A robot thumb presses objects against the fingers with 15 N, and a sensor under its soft face measures the touch. Design that soft face. Datum: the thumb's outer pivot, z toward the tip, gripping side toward −x.

- Metal seat: nearly flat, from x = 7.1 at z = 16 to x = 7.9 at z = 35. A step closes its lower end: it starts from the seat at z = 14 and falls by 3° toward the gripping side, to z = 13.4 at the outline.
- The thumb's outline, to be met flush at the seat's edges, has half widths of 8.9 mm at z = 14, 8.5 at z = 22 and 6.9 at z = 29. It closes at z = 35.
- At the step the metal's gripping side stands at x = −5.2.
- Sensor: 3.5 mm thick, 7 mm wide, 12 mm long, lying on the seat, centred at z = 23.5. It must be covered. Its flat lead leaves through a groove in the metal seat, 2.8 mm wide, which runs from under the sensor down to the step.
- Must grip painted and greasy metal.
- Dry indoor use.
- Quantity: 2,000 a year.

Greasy metal rules out rubbers that swell in oil, so the pad is nitrile, pressed in a shut mould. It is one solid block, flat on its back for bonding.

Its outside continues the thumb's own outline, so there is no ledge at the metal's edge to peel. From x = −5.2 at the step, the gripping face curves back and closes at the tip, 35 mm from the pivot. A rounded face meets a fingertip at any angle of the thumb.

The back has one pocket, 3.5 × 7 × 12 mm, the size of the sensor. Over the sensor's middle about 8 mm of rubber remains, and about 6 mm at the end toward the tip. That protects it from hard edges, but spreads a light touch, so the sensor must be calibrated with the pad in place. At the sides about 3 to 5 mm of rubber is left at the seat for the bond.

CAD program (build123d, mm):

```python
"""Thumb pad."""

import functools
import math
from build123d import *

DRAFT = 1.0
LITTLE_TIP, FINGER_TIP, MIDDLE_TIP = 38.2, 48.5, 56.0
SENSOR = (3.5, 7.0, 12.0)  # thickness, width, length
FINGER_BASE = [(-6, -5.6, 9.1, 7.6, 4.0, 2.6), (3, -5.4, 9.2, 7.6, 4.0, 2.6), (10, -4.7, 9.2, 7.4, 2.6, 2.6)]
FINGER_END = [(-23, -4.4, 9.1, 7.2, 2.3, 2.6), (-18.5, -5.3, 8.6, 7.2, 2.2, 2.6), (-13.5, -7.2, 7.6, 7.2, 2.1, 2.6), (-7.5, -7.9, 6.0, 6.9, 2.1, 2.5), (-3.5, -6.8, 3.6, 5.7, 2.1, 2.3), (-1.1, -4.6, 1.2, 3.6, 2, 2), (-0.3, -3.1, 0.0, 2.0, 2, 2), (0, -1.9, -1.1, 0.5, 2, 2)]
THUMB_OUTER = [(-6, -5.6, 13.0, 9.0, 3.4, 2.3), (3, -5.5, 12.9, 9.0, 3.4, 2.3), (14, -5.2, 12.7, 8.9, 2.2, 2.3), (22, -4.5, 12.5, 8.5, 2.1, 2.3), (29, -1.8, 11.6, 6.9, 2, 2.2), (33, 1.8, 10.2, 4.4, 2, 2), (34.5, 4.6, 9.0, 2.3, 2, 2), (35, 6.8, 7.8, 0.5, 2, 2)]
TIP_DRIFT = 0.05
PAD_START, LITTLE_PAD, FINGER_PAD, THUMB_PAD = 10.0, 28.2, 38.5, 21.0
FINGER_SEAT, THUMB_SEAT = ((3.7, -21.0), (-1.6, 0.0)), ((7.1, -19.0), (7.9, 0.0))
SENSOR_AT = -11.5
KNEE_R = 15.0
THUMB_TIP = 35.0


def polar(radius, angle):
    return radius * math.cos(math.radians(angle)), radius * math.sin(math.radians(angle))


def tan(angle):
    return math.tan(math.radians(angle))


def along(rows, at, keys=None):
    """The row at that place, on curves that pass through the given rows and never overshoot them."""
    keys = keys or [row[0] for row in rows]
    rates = [[(v - u) / (t - s) for u, v in zip(a, b)] for a, b, s, t in zip(rows, rows[1:], keys, keys[1:])]
    slopes = [rates[0], *([2 * p * q / (p + q) if p * q > 0 else 0 for p, q in zip(a, b)] for a, b in zip(rates, rates[1:])), rates[-1]]
    k = max(min(sum(key <= at for key in keys) - 1, len(rows) - 2), 0)
    h = keys[k + 1] - keys[k]
    t = max(min((at - keys[k]) / h, 1), 0)
    return [(1 + 2 * t) * (1 - t) ** 2 * a + t * (1 - t) ** 2 * h * p + t * t * (3 - 2 * t) * b + t * t * (t - 1) * h * q for a, b, p, q in zip(rows[k], rows[k + 1], slopes[k], slopes[k + 1])]


def oval(angle, fullness):
    """A point of the unit superellipse: fullness 2 is a circle, 4 a square with round corners."""
    c, s = polar(1, angle)
    r = (abs(c) ** fullness + abs(s) ** fullness) ** (-1 / fullness)
    return r * c, r * s


def hoop(points):
    return Wire([Edge.make_spline([Vector(p) for p in points], periodic=True, parameters=list(range(len(points) + 1)))])


def limb(rows, count):
    """A smooth solid along Z through a table of sections."""
    run = [0]
    for a, b in zip(rows, rows[1:]):
        run.append(run[-1] + math.hypot(b[0] - a[0], max(abs(v - u) for u, v in zip(a[1:4], b[1:4]))))
    sections = []
    for k in range(count):
        z, palm, back, half, *fullness = along(rows, run[-1] * k / (count - 1), run)
        ring = [oval(a, fullness[polar(1, a)[0] > 0]) for a in range(165, 525, 15)]
        sections.append(hoop([((palm + back) / 2 + u * (back - palm) / 2, v * half, z) for u, v in ring]))
    return Solid.make_loft(sections)


def side_face(*runs):
    """A face in the XZ plane. Each run is a corner (x, z), or a list of points that a smooth curve joins."""
    edges, chain = [], [[Vector(x, 0, z) for x, z in (run if isinstance(run, list) else [run])] for run in runs]
    for run, following in zip(chain, chain[1:] + chain[:1]):
        if len(run) > 1:
            edges.append(Edge.make_three_point_arc(*run) if len(run) == 3 else Edge.make_spline(run))
        if (run[-1] - following[0]).length > 1e-6:
            edges.append(Edge.make_line(run[-1], following[0]))
    return Face(Wire(edges))


def across(face, y0, y1):
    """A side profile drawn out along Y."""
    return Solid.extrude(face.moved(Pos(0, y0, 0)), (0, y1 - y0, 0))


def block(xs, ys, zs):
    return Solid.make_box(xs[1] - xs[0], ys[1] - ys[0], zs[1] - zs[0], Plane((xs[0], ys[0], zs[0])))


TIPS = {
    "little": (LITTLE_TIP, LITTLE_PAD, 0.0),
    "finger": (FINGER_TIP, FINGER_PAD, -TIP_DRIFT * (FINGER_TIP - LITTLE_TIP)),
    "middle": (MIDDLE_TIP, FINGER_PAD, -TIP_DRIFT * (FINGER_TIP - LITTLE_TIP)),
    "thumb": (THUMB_TIP, THUMB_PAD, 0.0),
}


@functools.cache
def tip_skin(kind):
    if kind == "thumb":
        return limb(THUMB_OUTER, 24)
    tip, pad, drift = TIPS[kind]
    straight = [(tip - pad, *FINGER_BASE[-1][1:])] if tip - pad > PAD_START + 1 else []
    return limb(FINGER_BASE + straight + [(tip + z, palm + drift, back + drift, *rest) for z, palm, back, *rest in FINGER_END], round(tip / 2) + 8)


def seat_line(kind):
    tip, _, drift = TIPS[kind]
    return [Vector(x + drift, 0, tip + z) for x, z in (THUMB_SEAT if kind == "thumb" else FINGER_SEAT)]


def pad_room(kind):
    """The space on the palm side of a pad's seat."""
    tip, pad, _ = TIPS[kind]
    knee, end = seat_line(kind)
    far, start, corner = end + (end - knee).normalized() * 12, tip - pad, 0.6 if kind == "thumb" else 1.8
    bend = [(knee.X - corner, start), (knee.X - 0.3 * corner, start + 0.3 * corner), (knee.X, start + corner)]
    face = side_face((-30, start - (30 + bend[0][0]) * tan(3 * DRAFT)), bend, (knee.X, knee.Z), (far.X, far.Z), (-30, far.Z))
    return across(face if kind == "thumb" else face.fillet_2d(KNEE_R, [face.vertices().sort_by_distance(knee)[0]]), -16, 16)


def sensor_place(kind):
    """On the seat: X points into the segment, Z toward the tip."""
    knee, end = seat_line(kind)
    up = (end - knee).normalized()
    return Location(Plane(end + up * SENSOR_AT, x_dir=(up.Z, 0, -up.X), z_dir=up))


def sensor_pocket(kind):
    """The room of the sensor in a pad"""
    thickness, width, length = SENSOR
    return block((-thickness, 1), (-width / 2, width / 2), (-length / 2, length / 2)).moved(sensor_place(kind))


kind = "thumb"

with BuildPart() as pad:
    add(tip_skin(kind))
    add(pad_room(kind), mode=Mode.INTERSECT)
    add(sensor_pocket(kind), mode=Mode.SUBTRACT)

result = pad.part
```
